The free end of a 12 V brushed motor, 38 mm in diameter, needs closing. The part holds the armature's rear bearing in line with the can and keeps splashes out; it is seen from outside. Loads are small: the bearing's radial load at 4200 rpm and the pull of two through-bolts.

Datum is the face that looks at the can, outward positive. The can is a 38.1 mm steel tube. Its end stops 1.2 mm short of that face, with an O-ring for a 35.5 mm diameter, 1.5 mm cord, in between. Inside, the can is bored to 35.5 mm for 2.8 mm, down to a step, where the bore narrows to 33.1 mm. The bearing, 4 × 9 × 4, sits from 1 to 5 mm outward. The shaft ends flush with it, and end play can take it 0.3 mm further out. The M3 bolts pass at 14.2 mm radius, opposite each other, with 5.6 mm heads on sealing washers. We need 50,000 a year.

Two fits matter here, the bearing's and the can's, and they must share an axis. The shield is die-cast in zinc and both are turned in one setting. The bolt holes come straight from the die.

The flange is 3 mm thick. A register of 35.46 mm stands 4 mm high, reaches 2.8 mm into the can and lands on its step, which holds the O-ring's gap at 1.2 mm: 20 % squeeze, however hard the bolts pull.

The bearing would not fit in a 3 mm flange, so it sinks 2 mm into a 13 mm boss on the outside. The boss is closed, with 1 mm of metal over the shaft's end, so no second seal is needed. The seat is 8.995 mm, a light press. A chamfer of about 0.9 mm breaks the visible rim.

The part in CadQuery (millimetres):

```python
"""Rear shield.

Z = 0 is the flange's outer face, with the boss toward +Z. The brief's datum, the face that looks at the can, lies at Z = -3.
"""

import math
import cadquery as cq

CORE_DRAFT = 2
STOCK = 0.3  # left on cast faces that are machined
LEAD_IN, CAST_FILLET = 0.3, 0.4
M3_CLEAR = 3.4
BEARING_684 = (4, 5.6, 9, 4)
MOTOR_D = 38
SHIELD_T = 3
REGISTER_D = 35.5
REGISTER_L = 4
REGISTER_WALL = 2
REGISTER_PLAY = 0.04
PILOT_D = 13
PILOT_L = 3.4
SHAFT_HOLE = 6.5
SHIELD_EDGE = 0.8
BEARING_SINK, SEAT_684 = 2, 8.995  # how far the bearing sinks into the boss, and its seat, 9 K7
BOLT_R = 14.2
BOLTS = [(0, BOLT_R), (0, -BOLT_R)]
SHIELD_END = -SHIELD_T - REGISTER_L


def turned(*corners):
    """A half section of radii and heights, revolved about Z."""
    return cq.Workplane("XZ").polyline(corners).close().revolve(360, (0, 0, 0), (0, 1, 0))


def circles_at(body, z):
    """The circular edges at a height, smallest first."""
    return (
        body.edges("%CIRCLE")
        .filter(lambda e: abs(e.Center().z - z) < 0.01)
        .sort(lambda e: e.radius())
    )


def shield_blank():
    """Flange, register, boss and bearing seat, with stock and draft where the lathe follows."""
    rim, boss = MOTOR_D / 2, PILOT_D / 2
    register, seat = (REGISTER_D - REGISTER_PLAY) / 2 + STOCK, BEARING_684[2] / 2 - STOCK
    well, lean = REGISTER_D / 2 - REGISTER_WALL, math.tan(math.radians(CORE_DRAFT))
    shield = turned(
        (0, PILOT_L),
        (boss - 0.5, PILOT_L),
        (boss - 0.1, PILOT_L - 0.4),
        (boss, 0),
        (rim - SHIELD_EDGE - 0.1, 0),
        (rim - SHIELD_T * lean / 2, -SHIELD_EDGE - 0.1),
        (rim, -SHIELD_T),
        (register + REGISTER_L * lean / 2, -SHIELD_T),
        (register, SHIELD_END),
        (well, SHIELD_END),
        (well - REGISTER_L * lean * 1.5, -SHIELD_T),
        (seat + 0.5, -SHIELD_T),
        (seat, 0.5 - SHIELD_T),
        (seat - BEARING_684[3] * lean * 1.5, BEARING_SINK - STOCK),
        (SHAFT_HOLE / 2, BEARING_SINK - STOCK),
        (SHAFT_HOLE / 2 - 0.1, BEARING_SINK + 0.4),
        (0, BEARING_SINK + 0.4),
    )
    # root of the boss
    return circles_at(shield, 0)[0].fillet(CAST_FILLET)


def shield_cuts():
    """What the lathe takes off: the register for the can and the seat of the 684 bearing."""
    register, seat = (REGISTER_D - REGISTER_PLAY) / 2, SEAT_684 / 2
    outside = turned(
        (MOTOR_D, -SHIELD_T),
        (register, -SHIELD_T),
        (register, SHIELD_END + 0.2),
        (register - 0.2, SHIELD_END),
        (MOTOR_D, SHIELD_END),
    )
    inside = turned(
        (0, BEARING_SINK),
        (seat, BEARING_SINK),
        (seat, LEAD_IN - SHIELD_T),
        (seat + LEAD_IN, -SHIELD_T),
        (0, -SHIELD_T),
    )
    return outside, inside


def rear_shield_casting():
    # corner of the well, next in size after the mouth of the bearing seat
    shield = circles_at(shield_blank(), -SHIELD_T)[1].fillet(CAST_FILLET)
    depth = SHIELD_T + REGISTER_L
    bolt_hole = cq.Solid.makeCone(
        M3_CLEAR / 2 + depth * math.tan(math.radians(CORE_DRAFT)),
        M3_CLEAR / 2,
        depth,
        pnt=cq.Vector(0, 0, SHIELD_END),
    )
    holes = cq.Workplane("XY").pushPoints(BOLTS).eachpoint(lambda loc: bolt_hole.moved(loc))
    return shield.cut(holes)


shield = rear_shield_casting()
for cut in shield_cuts():
    shield = shield.cut(cut)

result = shield
```
